A suction gripper has a cup plate, 280 x 420 mm, with open vacuum channels in its top. This part covers them and carries the plate and a 50 kg carton. From the centre (x across, y along): M6 threads in the plate at x = ±92, y = ±70 and ±190, and at x = 0, y = ±190. A cross channel runs at y = -23 from x = -115 to 115. It meets six channels along y, at x = ±23, ±69 and ±115; all are 12 mm wide.

Above sits an ejector block, covering x = ±64 and y = ±128 with its caps. It sucks at x = ±23, y = 0, where press-in check valves, 15 mm across and 10 mm deep, belong in this part. Their flanges, 18 mm across, stand 1.8 mm above it. Foam seals this part against plate and block, and washers keep both gaps at 2 mm. Four M8 screws come down through the block at x = ±46, y = ±70 and must find their hold here. A vacuum switch, 16 mm thick, and a vent valve, 30 mm thick, both with G1/8 threads, need a place on top. 200 a year.

One plate does it all: 6061-T6, 280 x 420 x 12 mm, cut by laser to the cup plate's outline, drilled and tapped in a jig, and anodised. The two bores for the check valves are also reamed, to 15 H7, since a drilled hole is too wide to hold and seal a press-in valve. Its outer edges are chamfered 0.4 mm for the hands that lift it.

The thickness comes from what sits in it. The check valves need 10 mm. The four M8 threads that carry everything get 12 mm, one and a half diameters, with no inserts. It weighs about 3.8 kg.

Switch and vent valve must meet the cross channel and yet stand beside the ejector block. At y = -23 I put the switch at x = 84 and the valve at x = -92. Their bodies then clear the block by 12 and 13 mm.

Ten 6.6 mm holes take the screws to the cup plate. All lie outside the block, so the lid can be bolted on and tested before the block is fitted.

CAD program (OpenSCAD, mm):

```openscad
// Manifold lid.

$fn = 96;

EDGE_BREAK = 0.4;
CLEAR_M6 = 6.6;
SOLE_SCREWS = [92, 140];
CHECK_VALVE_D = 15;
CUP_PLATE = [280, 420];
CORNER_R = 4;
LID_T = 12;
CUP_PITCH = 46;
LID_SCREWS = [for (p = [[-2, -190], [0, -190], [2, -190], [2, -70], [2, 70], [2, 190], [0, 190], [-2, 190], [-2, 70], [-2, -70]]) [p[0] * CUP_PITCH, p[1]]];
VACUUM_PORTS = [for (s = [-1, 1]) [s * CUP_PITCH / 2, 0]];
SWITCH_AT = [84, -CUP_PITCH / 2];
VENT_AT = [-92, -CUP_PITCH / 2];
G_EIGHTH_D = 9.73;
SOLE_SCREW_D = 8;
eps = 0.01;

function four(w, h, x = 0, y = 0) =
    [for (s = [[1, 1], [-1, 1], [-1, -1], [1, -1]]) [x + s[0] * w / 2, y + s[1] * h / 2]];

// Round holes through a plate of thickness t.
module holes(places, d, t) {
    for (p = places)
        translate([p[0], p[1], -eps])
            cylinder(d = d, h = t + 2 * eps);
}

// Rounded plate with its outline chamfered on the top and the underside.
module plate(size, r, t) {
    hull()
        for (p = four(size[0] - 2 * r, size[1] - 2 * r))
            translate(p) {
                cylinder(r = r - EDGE_BREAK, h = t);
                translate([0, 0, EDGE_BREAK])
                    cylinder(r = r, h = t - 2 * EDGE_BREAK);
            }
}

module lid(t, rim_screws, screws, switch) {
    difference() {
        plate(CUP_PLATE, CORNER_R, t);
        holes(VACUUM_PORTS, CHECK_VALVE_D, t);
        holes(LID_SCREWS, rim_screws, t);
        holes(four(SOLE_SCREWS[0], SOLE_SCREWS[1]), screws, t);
        holes([SWITCH_AT, VENT_AT], switch, t);
    }
}

lid(LID_T, CLEAR_M6, SOLE_SCREW_D, G_EIGHTH_D);
```
